The lower plate of a four-rotor indoor aircraft ties four arm posts together, shares out battery current and carries the battery; 20 are needed a year. From the craft's axis, each post ends 63 mm out on a diagonal, with two M2.5 threaded seats 55 mm out and 10.5 mm either side, and pulls or pushes with 37 N in the plate's plane. A pair of AWG16 leads for each arm ends 38 mm out on the same diagonal, an AWG14 pair feeds the plate at 11.1 V with peaks of 57 A, and two thin pairs, each fused at 2 A, leave it. On top, a 51 x 26 mm radio is centred 77 mm forward. Below hang a height sensor on M2.5 screws, 75 mm forward and 18.5 mm either side, and a 0.27 kg battery, 42 mm wide, in a 20 mm strap. A 15.6 x 8.2 mm power plug must pass through the plate at one side.

The plate has to be a frame member and a conductor at once, so I use 1.6 mm glass laminate with copper on both faces, one for each battery pole. It is routed to shape with its holes, which needs no tooling.

The outline is 180 x 126 mm. The front tab is 54 mm wide and reaches 90 mm forward, just enough to support the radio. Four corners reach 63 mm out on the diagonals, under the posts, with 2.7 mm holes for the M2.5 screws.

The strap slots are 25 x 3 mm. Their inner edges are 42 mm apart, so the strap runs straight up the battery's sides. Side slots of 40 x 11 mm pass the plug and still leave 15 mm of plate outside them. The sensor's screws sit in 26 x 3 mm slots, so it can be shifted 8.5 mm forward; aft, the battery stops it after 1.5 mm.

Wire holes are 2.15 mm for the arms' leads, 3 mm for the feed and 0.85 mm for the thin pairs.

The program draws the laminate's shape; the copper is etched on it to the rules below, with plus on the upper face, where the fuses are clear of the battery, and minus on the lower. With copper right up to the holes, every steel screw would join the two poles and short the battery. So I have the copper on both faces etched back 2 mm from the screw holes and the sensor's slots, which keeps it 0.9 mm clear of the 4.7 mm screw heads even when a screw sits to one side, and 0.5 mm from all other routed edges. Wire holes stay unplated, each with 1 mm of bare laminate round it on the other pole's face. The plus pad of each thin pair is an island, fed through a soldered 2 A fuse. Solder mask covers all copper but the pads.

CAD program (FreeCAD, mm):

```python
"""Power plate. The frame's bottom plate; its two copper faces carry the battery's poles."""

import math
import FreeCAD as App
import Part
from FreeCAD import Vector

CLEAR_M25 = 2.7
ARM_ANGLES = (225, 45, 315, 135)  # rotors 1 to 4 of the X layout; the nose points to -y
POST_OUT = 63
OUTER_SCREW = (55, 10.5)
PLATE_T = 1.6
PLATE_CORNER_W = 31
TAB_END, TAB_W, TAB_ROOT = 90, 54, 62
WING_END, WING_L = 63, 46
TAB_SLOT_Y, TAB_SLOT = 72, (26, 3)
CROSS_SLOT_Y, CROSS_SLOT = 52, (28, 5)
WING_SLOT_X, WING_SLOT = 42.5, (40, 11)  # passes an XT60 plug
STRAP_SLOT = (25, 3)
ESC_PADS_R = 38
FEED_PADS, RING_PADS, SPARE_PADS = (0, -24), (-13, -32), (-30, 0)
FEED_WIRE, ESC_WIRE, THIN_WIRE = (7.2, 3), (6, 2.15), (4.2, 0.85)  # pitch and hole of a pair of wire pads
HEIGHT_EAR_X = 18.5
BATTERY = (42, 136, 24)


def polar(r, angle):
    return r * math.cos(math.radians(angle)), r * math.sin(math.radians(angle))


def turned(x, y, angle):
    c, s = polar(1, angle)
    return x * c - y * s, x * s + y * c


def pair(x, y):
    return [(x, y), (x, -y)]


def corners(x, y):
    return pair(x, y) + pair(-x, y)


def frame_holes(screw):
    return [turned(x, y, angle) for angle in ARM_ANGLES for x, y in pair(*screw)]


def wire_pads():
    """The power plate's pairs of wire pads: middle, direction of the row, pitch and hole."""
    return {**{f"J{n}": (polar(ESC_PADS_R, angle), angle + 90, *ESC_WIRE) for n, angle in enumerate(ARM_ANGLES, 1)},
            "J5": (FEED_PADS, 0, *FEED_WIRE), "J6": (RING_PADS, 0, *THIN_WIRE), "J7": (SPARE_PADS, 270, *THIN_WIRE)}


def slot(x, y, length, width, angle=0):
    """A round-ended slot through the plate, with its middle at x, y."""
    r = width / 2
    a = length / 2 - r
    edges = [Part.LineSegment(Vector(-a, -r, 0), Vector(a, -r, 0)),
             Part.Arc(Vector(a, -r, 0), Vector(a + r, 0, 0), Vector(a, r, 0)),
             Part.LineSegment(Vector(a, r, 0), Vector(-a, r, 0)),
             Part.Arc(Vector(-a, r, 0), Vector(-a - r, 0, 0), Vector(-a, -r, 0))]
    solid = Part.Face(Part.Wire([e.toShape() for e in edges])).extrude(Vector(0, 0, PLATE_T))
    solid.Placement = App.Placement(Vector(x, y, 0), App.Rotation(Vector(0, 0, 1), angle))
    return solid


def hole_at(x, y, diameter):
    return Part.makeCylinder(diameter / 2, PLATE_T, Vector(x, y, 0))


# The copper is not drawn: plus on the upper face, minus on the lower. Both are etched back 2 mm from the screw holes and
# the sensor's slots, and 0.5 mm from other routed edges; unplated wire holes have 1 mm bare round them on the other pole's face.
quarter = [(WING_END, WING_L / 2), turned(POST_OUT, -PLATE_CORNER_W / 2, 45), turned(POST_OUT, PLATE_CORNER_W / 2, 45),
           (TAB_W / 2, TAB_ROOT - 5), (TAB_W / 2, TAB_END)]
half = quarter + [(-x, y) for x, y in reversed(quarter)]
outline = [Vector(x, y, 0) for x, y in half + [(-x, -y) for x, y in half]]
plate = Part.Face(Part.makePolygon(outline + outline[:1])).extrude(Vector(0, 0, PLATE_T))
plate = plate.makeFillet(4, [e for e in plate.Edges if e.BoundBox.ZLength > PLATE_T / 2])

cuts = [slot(x, y, *TAB_SLOT, 90) for x, y in corners(HEIGHT_EAR_X, TAB_SLOT_Y)]
cuts += [slot(x, y, *CROSS_SLOT) for x, y in pair(0, CROSS_SLOT_Y)]
for side in (1, -1):
    cuts.append(slot(side * WING_SLOT_X, 0, *WING_SLOT, 90))
    cuts.append(slot(side * (BATTERY[0] + STRAP_SLOT[1]) / 2, 0, *STRAP_SLOT, 90))
cuts += [hole_at(x, y, CLEAR_M25) for x, y in frame_holes(OUTER_SCREW)]
for middle, turn, pitch, hole in wire_pads().values():
    dx, dy = polar(pitch / 2, turn)
    cuts += [hole_at(middle[0] + side * dx, middle[1] + side * dy, hole) for side in (1, -1)]

result = plate.cut(cuts)
Part.show(result)
```
